One switch in our substation stands against a wall whose far side can't be reached at the rear once the housing is closed. Its two rear screws must therefore be driven from inside the cubicle, and they need fixed threads behind the wall.

Zero is the lower screw. The second is 310 mm straight above it. Both are M8 x 20. From the head inward, each passes the switch frame, 4 mm thick with 9 mm holes, and then the wall, 2 mm sheet with 10 mm holes. Behind the wall there is ample space.

The switch is taken out for repair now and then, so the threads must last and must not turn or drop. Working the handle with 250 N at 510 mm pulls each screw with about 200 N. The place is damp and unheated, down to -45 °C. Only 60 are needed a year.

Threads that nobody can hold from behind have to belong to the wall. The 2 mm sheet is too thin for M8, so I back it with a strip of S235 that is welded on before the housing is closed.

One strip carries both threads. Their spacing of 310 mm is then cut by laser, and doesn't depend on how two loose nuts are placed for welding. It is 340 mm long and 30 mm wide, which leaves 10 mm of steel on either side of the wall's 10 mm holes.

The thickness is 8 mm, one screw diameter and more than a standard M8 nut has. That gives six turns of thread, ample for 200 N and for repeated use. Of the 20 mm screw, 14 mm comes through frame and wall, so it fills the whole thread.

The strip is painted with the housing, with its threads masked. That leaves them bare in a damp place, so they are greased before the screws go in, and again whenever the switch has been out.

The model, in build123d:

```python
"""Nut strip, drawn upside down, since its switch stands on its head: the lower screw is at y = 314, z = 228, and the upper one at z = -82. x = 0 is the wall's face toward the switch."""

from math import radians, sin, tan
from build123d import *

SHEET = 2
SWITCH_SCREWS = [(y, z) for y in (-314, 314) for z in (200, -110)]
STRIP_SCREWS, NUT_STRIP_T = [(y, z + 28) for y, z in SWITCH_SCREWS if y > 0], 8  # from within, where no hand gets behind the wall
ADD = Mode.ADD
CUT = Mode.SUBTRACT
RIGHT = (1, 0, 0)
BACK = (0, 1, 0)
UP = (0, 0, 1)
WAYS = {"x": RIGHT, "y": BACK, "z": UP}
FAR = 6000


def across(axis, at):
    """The sketch plane square to an axis. Its coordinates are y, z or x, z or x, y."""
    return {"x": Plane.YZ.offset(at), "y": Plane.XZ.offset(-at), "z": Plane.XY.offset(at)}[axis]


def outline(points, plane):
    """A closed sketch through points (u, v), or (u, v, radius) for a round corner."""
    corners = []
    for before, here, after in zip([points[-1], *points], points, [*points[1:], points[0]]):
        p = Vector(here[:2])
        if len(here) == 2 or not here[2]:
            corners.append([p])
            continue
        a, b = (Vector(before[:2]) - p).normalized(), (Vector(after[:2]) - p).normalized()
        half = radians(a.get_angle(b)) / 2
        corners.append([p + a * (here[2] / tan(half)), p + (a + b).normalized() * (here[2] / sin(half) - here[2]), p + b * (here[2] / tan(half))])
    with BuildSketch(plane) as sketch:
        with BuildLine():
            for corner, following in zip(corners, [*corners[1:], corners[0]]):
                if len(corner) == 3:
                    ThreePointArc(*corner)
                if (following[0] - corner[-1]).length > 1e-6:
                    Line(corner[-1], following[0])
        make_face()
    return sketch.sketch


def span(u0, u1, v0, v1, r=0):
    return [(u0, v0, r), (u1, v0, r), (u1, v1, r), (u0, v1, r)]


def prism(axis, points, start, end, mode=ADD):
    """Extrudes an outline along an axis."""
    extrude(outline(points, across(axis, min(start, end))), amount=abs(end - start), dir=WAYS[axis], mode=mode)


def block(x0, x1, y0, y1, z0, z1, mode=ADD):
    prism("z", span(x0, x1, y0, y1), z0, z1, mode)


def rounds(axis, centres, d, start, end, mode=ADD):
    with BuildSketch(across(axis, min(start, end))) as sketch:
        with Locations(*centres):
            Circle(d / 2)
    extrude(sketch.sketch, amount=abs(end - start), dir=WAYS[axis], mode=mode)


def holes(axis, centres, d, start=-FAR, end=FAR):
    rounds(axis, centres, d, start, end, CUT)


(y, top), (_, foot) = STRIP_SCREWS
with BuildPart() as part:
    block(-SHEET - NUT_STRIP_T, -SHEET, y - 15, y + 15, foot - 15, top + 15)
    holes("x", STRIP_SCREWS, 8)

result = part.part
```
